This front closes a drawer in the left column of a chest, and people pull the drawer by it. We make 80,000 a year.

Measure from the middle of the drawer box and its lower edge. The box sides are 12 mm thick and centred 270 mm either way. Their front ends have 8 mm bores 34 mm deep, leading to cams, 40 and 104 mm up. The box's bottom is 3 mm thick, with its underside 18 mm up. It reaches 269.5 mm either way and must enter the front by 5.5 mm. A batten butts on at the middle, 10.5 mm up, with an 8 mm dowel hole in its end.

The chest's outer face is 303.75 mm to the left, and the next column's front begins 298.75 mm to the right. The fronts below and above end at -33 mm and begin at 170 mm. The drawer rises 1.75 mm as it opens. The handle has two M4 threads 128 mm apart and stands 20 mm out from the front. A 25 kg child may hang on it.

The neighbours leave a space that isn't centred on the box, so the front is handed. It measures 597 x 197 mm, with its middle 4.75 mm to the left of the box's. That gives gaps of 5 mm to the next column and 3 mm between rows, more than the 1.75 mm rise.

I use 15 mm MDF, sawn, routed and painted white, with the outer edges rounded to 1 mm. Four cam bolts screw into 5 mm holes, 12 mm deep, so nothing shows outside. A 25 kg child hanging some 33 mm out from the inner face pulls each upper bolt with about 245 x 33 / 64 / 2 = 63 N, which should be tested.

The groove for the bottom is 3.5 mm wide and 6 mm deep, and leaves 9 mm of board. It stops behind the box sides, so its round ends stay hidden. A 7.8 mm hole grips the batten's dowel. Two 5 mm through holes put the handle in the middle of the front.

The model, in OpenSCAD:

```openscad
// Left drawer front, seen from inside the drawer: X runs to the chest's left, Y runs up, and the inner face is at z = 0.

$fn = 96;

WIDTH = 1200;
BOARD = 15;
EASE = 1;
PITCH = 200;
INNER = WIDTH / 2 - BOARD; // from the middle to a side's inner face
RUNNER_GAP = 12.5;
FRONT_W = 597;
FRONT_H = PITCH - 3;
CENTRE_GAP = 5;
BOX_T = 12;
BOX_UP = 30; // box above the front's lower edge
OPENING = INNER - BOARD / 2;
BOX_PLAY = 0.5; // the runners take a box 2 wider or narrower than this
BOX_W = OPENING - 2 * RUNNER_GAP - BOX_PLAY;
BOX_IN = BOX_W - 2 * BOX_T;
BOX_X = (OPENING + BOARD) / 2; // middle of a column's opening
FRONT_SHIFT = (FRONT_W + CENTRE_GAP) / 2 - BOX_X; // a front's middle lies further out than its box's
BOX_JOINT_Z = [40, 104]; // heights of the cam bolts
GROOVE_Z = 18;
GROOVE_W = 3.5;
GROOVE_D = 6;
GROOVE_MID = GROOVE_Z + GROOVE_W / 2;
GROOVE_L = BOX_IN + 2 * GROOVE_D;
BATTEN_Z = GROOVE_Z - BOARD / 2;
HANDLE_X = [-64, 64];
HANDLE_Z = FRONT_H / 2 - BOX_UP;
BOLT_HOLE = [5, 12];
DOWEL_D = 8;
DOWEL_FACE = [DOWEL_D - 0.2, 10];
HANDLE_HOLE = [5, BOARD];
FRONT_BOLTS = [for (s = [-1, 1], z = BOX_JOINT_Z) [s * (BOX_W - BOX_T) / 2, z]];
EPS = 0.01;

// Cross-section of the board, with its two outer corners rounded.
module eased_section(width) {
    hull() {
        translate([-width / 2, -BOARD + EASE])
            square([width, BOARD - EASE]);
        for (s = [-1, 1])
            translate([s * (width / 2 - EASE), -BOARD + EASE])
                circle(r = EASE);
    }
}

module board() {
    intersection() {
        rotate([90, 0, 0])
            linear_extrude(FRONT_H + 2 * EPS, center = true)
                eased_section(FRONT_W);
        rotate([90, 0, 90])
            linear_extrude(FRONT_W + 2 * EPS, center = true)
                eased_section(FRONT_H);
    }
}

// The groove for a drawer bottom; GROOVE_L runs between the centres of its round ends.
module groove() {
    translate([0, GROOVE_MID, -GROOVE_D])
        linear_extrude(GROOVE_D + EPS)
            hull()
                for (s = [-1, 1])
                    translate([s * GROOVE_L / 2, 0])
                        circle(d = GROOVE_W);
}

// A hole drilled from the inner face.
module hole(d, depth) {
    translate([0, 0, -depth])
        cylinder(d = d, h = depth + EPS);
}

module front() {
    difference() {
        translate([FRONT_SHIFT, FRONT_H / 2 - BOX_UP, 0])
            board();

        groove();

        for (p = FRONT_BOLTS)
            translate(p)
                hole(BOLT_HOLE[0], BOLT_HOLE[1]);

        translate([0, BATTEN_Z, 0])
            hole(DOWEL_FACE[0], DOWEL_FACE[1]);

        for (x = HANDLE_X)
            translate([FRONT_SHIFT + x, HANDLE_Z, 0])
                hole(HANDLE_HOLE[0], HANDLE_HOLE[1] + EPS);
    }
}

front();
```
